- One blade of a two-blade folding propeller that turns clockwise, seen from above, on a spraying drone.
- Datum: the blade's pivot, parallel to the rotor axis and 40 mm from it.
- It swings on a fixed sleeve, 11.96 mm outside, between two washers 20 mm across whose faces are 8 mm apart.
- The hub's pillar, 16 mm wide, ends 16.5 mm from the pivot. The blade must swing 90 degrees either way past it.
- The next rotor's axis is 814 mm away, with blades of the same length; keep 50 mm between the tip circles.
- Lift: 34 N in hover at 2,750 rpm, 75 N at 4,100 rpm.
- Sun, spray, grit.
- 1,800 a year, in pairs of equal balance.

A twisted blade needed 1,800 times a year suits injection moulding. Glass-filled nylon, PA6-GF30, gives stiffness and toughness. The mould parts along the blade's mean surface, and both edges are kept 1 mm thick so that they fill.

The tip's rear corner runs at 380.3 mm from the rotor axis, which leaves 53 mm to the next circle. Seen from above, the chord is widest, 66 mm, at 126 mm radius and 22 mm at the tip; the pitch angle falls from 16 to 7 degrees.

The root is a 32 mm disc, 5.5 mm thick, that clears the pillar by 0.5 mm as it swings. A boss, 19 mm across and 8 mm high, fills the space between the washers, and its bore is 12.2 mm.

At full speed the blade, about 65 g, pulls with some 2.1 kN, or 23 MPa where it leaves the neck. Lift bends the neck too, partly relieved as the blade cones up; that needs a spin test.

The model, in CadQuery:

```python
"""Blade CW."""

import math
import cadquery as cq

BLADE_PIVOT, BLADE_ROOT_D, BLADE_WEB, BLADE_BOSS, BLADE_ROOT_T, BLADE_NECK, BLADE_BORE = 40, 32, 5.5, 19, 8, 25, 12.2
BLADE_EDGE, BLADE_CAMBER = 1, 0.05  # the camber is a share of the chord
BLADE_ROWS = [(60, 12, -12, 5.2, 0, 0), (78, 14, -18, 5.2, 7, 0), (100, 20, -31, 4.8, 15, 0), (126, 25, -41, 4.4, 16, 0.5), (160, 25, -40, 4.2, 14.5, 1),
              (205, 23, -36, 3.8, 12.5, 1.5), (255, 20, -31, 3.2, 10.5, 2), (305, 16, -26, 2.6, 9, 2.5), (350, 12, -20, 2.1, 8, 3), (380, 7, -15, 1.6, 7, 3.5)]


def tan(degrees):
    return math.tan(math.radians(degrees))


AEROFOIL = [(0, 0), (0.07, 0.55), (0.3, 1), (0.65, 0.68), (1, 0)]  # way along the chord, share of the thickness


def blade_line(row, hand, side):
    """Points on a section from its leading edge back: side 1 the upper face, -1 the lower, 0 the mean line."""
    radius, lead, trail, thick, pitch, rise = row
    camber = min(pitch / 15 + rise, 1) * BLADE_CAMBER * (lead - trail)
    spots = []
    for along, share in AEROFOIL:
        y, fat = lead + (trail - lead) * along, (thick - BLADE_EDGE) * share
        spots.append((radius - BLADE_PIVOT, hand * y, rise + y * tan(pitch) + camber * share + side * (BLADE_EDGE + fat) / 2))
    return spots


def aerofoil_curve(line):
    return cq.Edge.makeSpline([cq.Vector(p) for p in line], parameters=[along**0.7 for along, _ in AEROFOIL])


def blade_section(row, hand):
    upper, lower = blade_line(row, hand, 1), blade_line(row, hand, -1)
    return cq.Wire.assembleEdges([
        aerofoil_curve(upper),
        cq.Edge.makeLine(cq.Vector(upper[-1]), cq.Vector(lower[-1])),
        aerofoil_curve(lower),
        cq.Edge.makeLine(cq.Vector(lower[0]), cq.Vector(upper[0])),
    ])


def make_blade(hand):
    """Of a 30 inch propeller, about its own pivot; hand 1 turns anticlockwise. Blades are paired by their moments."""
    blade = cq.Workplane(obj=cq.Solid.makeLoft([blade_section(row, hand) for row in BLADE_ROWS]))
    root = (
        cq.Workplane("XY")
        .circle(BLADE_ROOT_D / 2)
        .extrude(BLADE_WEB / 2, both=True)
        .union(cq.Workplane("XY").box(22, BLADE_NECK, BLADE_WEB, centered=(False, True, True)))
    )
    root = root.edges("|Z").edges(">X").fillet(1)
    root = root.edges("|Z").edges("<X").fillet(10)
    root = (
        root.union(cq.Workplane("XY").circle(BLADE_BOSS / 2).extrude(BLADE_ROOT_T / 2, both=True))
        .cut(cq.Workplane("XY").circle(BLADE_BORE / 2).extrude(BLADE_ROOT_T, both=True))
    )
    return blade.union(root)


result = make_blade(-1)
```
